A quadcopter's battery lies on this deck, above the electronics bay. Datum: deck centre, X along the body.

- It rests on M3-threaded standoffs, 6 mm across, at (±28.28, ±28.28) and (±100, ±16.75). Countersunk M3 screws (ISO 7046) enter from above and must not touch the battery.
- The battery is 190 × 65 mm and centred. It and the other equipment press with 75 N, doubled at full throttle.
- Straps 15 × 2 mm pass down at X = 0, between Y = 31 and 34 on each side, or go round the deck near X = ±52, where they must not slide outward.
- Propeller discs of 254 mm, centred on (±155, ±155), need 15 mm of clearance in plan.
- Mass: 50 g at most.
- The shop wants one clamping; its smallest cutter is 2 mm.
- Used outdoors; 10,000 a year.

A battery deck must be flat above and light, so I rout it from 3 mm twill carbon-epoxy, upper face up. Countersinks of 6.5 mm put the screw heads 0.1 mm below the battery.

The middle is 76 mm wide, with a 30 × 3 mm strap slot along each side. The battery leaves 1.5 mm of each slot open, too tight for a 2 mm strap, so straps go round the 46.5 mm necks instead. Each neck has 16.6 mm of straight edge, then a 4 mm barb that stops the strap sliding outward. The barb's inside corner is 1.2 mm in radius, so a 2 mm cutter can reach it.

Six triangular windows save about 8 g and leave a solid 8.6 mm spine. At the end windows 26.7 mm of width remains; all 150 N there, over the 71.7 mm between standoffs, gives 67 MPa. The plate is 210.5 mm long; its rounded ears clear the propellers by 16.5 mm.

The part in CadQuery (millimetres):

```python
"""Top plate."""

from math import asin, atan2, cos, dist, sin, sqrt
import cadquery as cq

PLATE_T = 3
EDGE_BREAK = 0.2  # on the upper face; all other edges, those that the straps pull on below too, are square, and eased by tumbling
HOLE_D = 3.2  # ISO 273 fine, M3
SINK_D = 6.5  # 90 degree countersink for ISO 7046 M3
STANDOFF_R = 40  # inner standoffs, from the deck's centre along the 45 degree diagonals
END_X, END_Y = 100, 16.75  # end standoffs
BODY_W = 76
STRAP_SLOT_L, STRAP_SLOT_W, STRAP_SLOT_Y = 30, 3, 32.5
WAIST_X, WAIST_Y, WAIST_R = 74.5, 23.25, 5
EAR_R = 5.25
FORK_X, FORK_Y, FORK_R = 88.3, 10, 2.5
DECK_X, DECK_FOOT_X, DECK_R = 37.7, 40.3, 4
BARB_FOOT_X, BARB_X, BARB_Y = 61, 63, 27.7
BARB_R = 0.5
NOOK_R = 1.2  # smallest inside corner, for a 2 mm cutter
SPINE_W = 8.6
WINDOW_END_R = 2
MID_WINDOW_L, MID_WINDOW_Y = 48.6, 19.7  # overall length, and the apex
END_WINDOW_L, END_WINDOW_Y, END_WINDOW_X = 31, 14.3, 60.5


def four(x, y):
    """A place and its mirror images in both centrelines."""
    return [(x, y), (-x, y), (-x, -y), (x, -y)]


INNER_STANDOFFS = four(STANDOFF_R / sqrt(2), STANDOFF_R / sqrt(2))
END_STANDOFFS = four(END_X, END_Y)
STANDOFFS = INNER_STANDOFFS + END_STANDOFFS


def touch(point, centre, radius, side):
    """Where a line from the point touches the circle: side 1 passes left of it, -1 right."""
    reach = dist(point, centre)
    way = atan2(centre[1] - point[1], centre[0] - point[0]) + side * asin(radius / reach)
    run = sqrt(reach**2 - radius**2)
    return point[0] + run * cos(way), point[1] + run * sin(way)


def upright_edge(x, y):
    """Selects the upright edge at a corner of the outline."""
    return cq.selectors.NearestToPointSelector((x, y, PLATE_T / 2))


def forked_plate(side, radii):
    """A long plate, from a quarter of its side and the radii of that side's corners."""
    ear, waist, fork = (END_X, END_Y), (WAIST_X, WAIST_Y), (FORK_X, FORK_Y)
    outer, inner = touch(waist, ear, EAR_R, 1), touch(fork, ear, EAR_R, -1)
    quarter = (
        cq.Workplane("XY")
        .polyline([(0, 0), *side, waist, outer])
        .threePointArc((END_X + EAR_R, END_Y), inner)
        .lineTo(*fork)
        .lineTo(FORK_X, 0)
        .close()
        .extrude(PLATE_T)
    )
    for corner, radius in zip([*side[1:], waist, fork], [*radii, WAIST_R, FORK_R]):
        quarter = quarter.edges(upright_edge(*corner)).fillet(radius)
    return quarter.mirror("XZ", union=True).mirror("YZ", union=True)


def window_pair(length, apex_y):
    """Two triangular windows, back to back across the spine."""
    x, base, apex = length / 2 - WINDOW_END_R, SPINE_W / 2, (0, apex_y)
    right = touch(apex, (x, base + WINDOW_END_R), WINDOW_END_R, 1)
    left = (-right[0], right[1])
    return (
        cq.Workplane("XY")
        .moveTo(*apex)
        .lineTo(*right)
        .tangentArcPoint((x, base), relative=False)
        .lineTo(-x, base)
        .tangentArcPoint(left, relative=False)
        .close()
        .extrude(PLATE_T)
        .edges(upright_edge(*apex))
        .fillet(NOOK_R)
        .mirror("XZ", union=True)
    )


side = [(0, BODY_W / 2), (DECK_X, BODY_W / 2), (DECK_FOOT_X, WAIST_Y), (BARB_FOOT_X, WAIST_Y), (BARB_X, BARB_Y)]
end_windows = window_pair(END_WINDOW_L, END_WINDOW_Y)
plate = (
    forked_plate(side, [DECK_R, DECK_R, NOOK_R, BARB_R])
    .cut(window_pair(MID_WINDOW_L, MID_WINDOW_Y))
    .cut(end_windows.translate((END_WINDOW_X, 0, 0)))
    .cut(end_windows.translate((-END_WINDOW_X, 0, 0)))
)
strap_slots = (
    cq.Workplane("XY")
    .pushPoints([(0, STRAP_SLOT_Y), (0, -STRAP_SLOT_Y)])
    .slot2D(STRAP_SLOT_L, STRAP_SLOT_W)
    .extrude(PLATE_T)
)
plate = plate.cut(strap_slots).faces(">Z").edges().chamfer(EDGE_BREAK)

# heads sunk under the battery
result = (
    plate.faces(">Z")
    .workplane(origin=(0, 0, PLATE_T))
    .pushPoints(STANDOFFS)
    .cskHole(HOLE_D, SINK_D, 90)
)
```
